This plate hangs a robot's right track from its frame; positions are forward of and above the sprocket's axis, and outboard of the plate's inboard face. It takes five M10 frame bolts from above (forward 420, 350, 100, 0, -80; up 142; outboard 30), a 56 mm bearing housing on the axis with four M6 on a 69 mm circle, M8 screws for rollers (323, 255, 187, 119; up -50), tensioner (186, 0), spacers (260, 143; up 48) and guide strip (460, 405, 375; up 36), a 16 mm bush sliding from 425 to 465, and a cover's M5 screws on the inboard face (±74, -20; ±92, 107). A skid is welded to that face under the cover, its sole 71 to 74 mm below the axis. The belt starts 8 mm outboard, is centred at 63 mm and reaches up to 108 mm; it carries 1.1 kN in mud, while a leg outside takes side loads, and 50 are needed a year.

The frame bolts stand 30 mm outboard of the plate and 34 mm above the belt. A flange folded outward over the belt reaches them, so web and mounting are one piece of 3 mm steel, laser cut and folded once.

The belt's load acts about 62 mm from the web: 1.1 kN x 62 mm = 68 Nm. Spread over a bend 550 mm long, that is 83 MPa, even without help from the outer side. The web bears the same moment, but between its windows only 24 mm of steel is left in every 100 mm. Spread as evenly as at the bend, the moment brings these bridges to 83 MPa x 100 / 24 = about 345 MPa, past the 235 MPa at which S235 yields. As drawn, the web can't bear the belt's load without help from the outer side, so the windows must be left out. That adds 0.19 kg and brings the upper web down to about 85 MPa. The flange is 47 mm wide, which leaves room for washers and nuts below it.

The housing's hole is 56.2 mm, so that its spigot centres the bearing. The bush runs in a slot 56 mm long and 16.3 mm high, whose ends stop the idler at both limits. The cover's four holes take pressed-in nuts, since the belt side can't be reached later. Three long windows open the upper web as drawn; these are the ones to leave out.

CAD program (CadQuery, mm):

```python
"""Right inner plate. x: to the robot's left, y: to its rear, z: up from the ground.

The sprocket's axis is at y = 225, z = 108, and the plate's inboard face at x = -65. It is drawn as a left plate, then mirrored.
"""

import math
import cadquery as cq

SIDES = (1, -1)  # left, right
CLEAR = {3: 3.4, 4: 4.5, 5: 5.5, 6: 6.6, 8: 9, 10: 11, 12: 12.5}  # clearance holes
CLINCH = {4: (5.4, 7.9, 2), 5: (6.4, 8.7, 2), 6: (8.7, 11, 4)}  # self-clinching nuts: shank, body, height
AXLE_HOLE = 8.4
SKIRT_Z = 250
BEAM_X = 95
BELT_PITCH = 60
BELT_LINKS = 24
TEETH = 9
WHEEL_R, BELT_T, LUG_H = 80, 12, 16
AXLE_Z, WHEEL_Y = WHEEL_R + BELT_T + LUG_H, (BELT_LINKS - TEETH) * BELT_PITCH / 4
MOUNT_Y = (-195, -125, 125, WHEEL_Y, 305)  # the frame bolts; one stands over the sprocket
TRACK_PLATE = 3
INNER_X = 68
INNER_OUTLINE = [(-262, 165), (-262, 70), (-215, 38), (145, 38), (170, 30), (280, 30), (335, 85), (335, SKIRT_Z), (-215, SKIRT_Z), (-215, 205)]
INNER_WINDOWS, INNER_WINDOW, INNER_FLANGE_X = [(y, 200) for y in (-150, -50, 50)], (76, 40), 112
ROLLER_D = 60
ROLLER_Y = [-98 + 68 * k for k in range(4)]
ROLLER_Z = AXLE_Z - WHEEL_R + ROLLER_D / 2
SPACERS = [(-35, 156), (82, 156)]
HOUSING_D = 56
HOUSING_PCD = 69
TENSION = (-15, 25)
BUSH_D = 16
SLOT_PLAY = 0.3
STRIP_BOLTS = [(y, 144) for y in (-235, -180, -150)]
ANCHOR_Y = 39
CASE_SCREWS = [(s * y, z) for s in SIDES for y, z in ((74, -20), (92, 107))]


def ring_of(pcd, count, start=0):
    return [(pcd / 2 * math.cos(a), pcd / 2 * math.sin(a)) for a in (math.radians(start) + math.tau * k / count for k in range(count))]


HOUSING_SCREWS = [(WHEEL_Y + y, AXLE_Z + z) for y, z in ring_of(HOUSING_PCD, 4)]
AXLE_SCREWS = [(y, ROLLER_Z) for y in ROLLER_Y] + [(ANCHOR_Y, AXLE_Z)]
CASE_HOLES = [(WHEEL_Y + y, AXLE_Z + z) for y, z in CASE_SCREWS]

back, top = INNER_X - TRACK_PLATE, SKIRT_Z - 2 * TRACK_PLATE - 4
ends = [y for y, z in INNER_OUTLINE if z == SKIRT_Z]

web = (
    cq.Workplane("YZ", origin=(back, 0, 0))
    .polyline([(y, min(z, top)) for y, z in INNER_OUTLINE])
    .close()
    .extrude(TRACK_PLATE)
    .edges("|X")
    .filter(lambda e: e.Center().z < top - 1)
    .fillet(20)
)

# Holes for the housing, rollers, tensioner, spacers, guide strip and bush.
web = (
    web.pushPoints([(WHEEL_Y, AXLE_Z)])
    .circle((HOUSING_D + 0.2) / 2)
    .cutThruAll()
    .pushPoints(HOUSING_SCREWS)
    .circle(CLEAR[6] / 2)
    .cutThruAll()
    .pushPoints(AXLE_SCREWS + SPACERS + STRIP_BOLTS)
    .circle(AXLE_HOLE / 2)
    .cutThruAll()
    .pushPoints([(-WHEEL_Y + sum(TENSION) / 2, AXLE_Z)])
    .slot2D(TENSION[1] - TENSION[0] + BUSH_D, BUSH_D + SLOT_PLAY)
    .cutThruAll()
    .pushPoints(CASE_HOLES)
    .circle(CLINCH[5][0] / 2)
    .cutThruAll()
    .pushPoints(INNER_WINDOWS)
    .slot2D(*INNER_WINDOW)
    .cutThruAll()
)

bend = 2 * TRACK_PLATE  # outer radius; the inner one is the sheet's thickness
flange = (
    cq.Workplane("XZ", origin=(0, sum(ends) / 2, 0))
    .moveTo(back, top)
    .lineTo(back, SKIRT_Z - bend)
    .tangentArcPoint((back + bend, SKIRT_Z), relative=False)
    .lineTo(INNER_FLANGE_X, SKIRT_Z)
    .lineTo(INNER_FLANGE_X, SKIRT_Z - TRACK_PLATE)
    .lineTo(back + bend, SKIRT_Z - TRACK_PLATE)
    .tangentArcPoint((INNER_X, SKIRT_Z - bend), relative=False)
    .lineTo(INNER_X, top)
    .close()
    .extrude(abs(ends[0] - ends[1]) / 2, both=True)
    .faces(">Z")
    .workplane(origin=(0, 0, SKIRT_Z))
    .pushPoints([(BEAM_X, y) for y in MOUNT_Y])
    .hole(CLEAR[10], TRACK_PLATE)
)

result = web.union(flange).mirror("YZ")
```
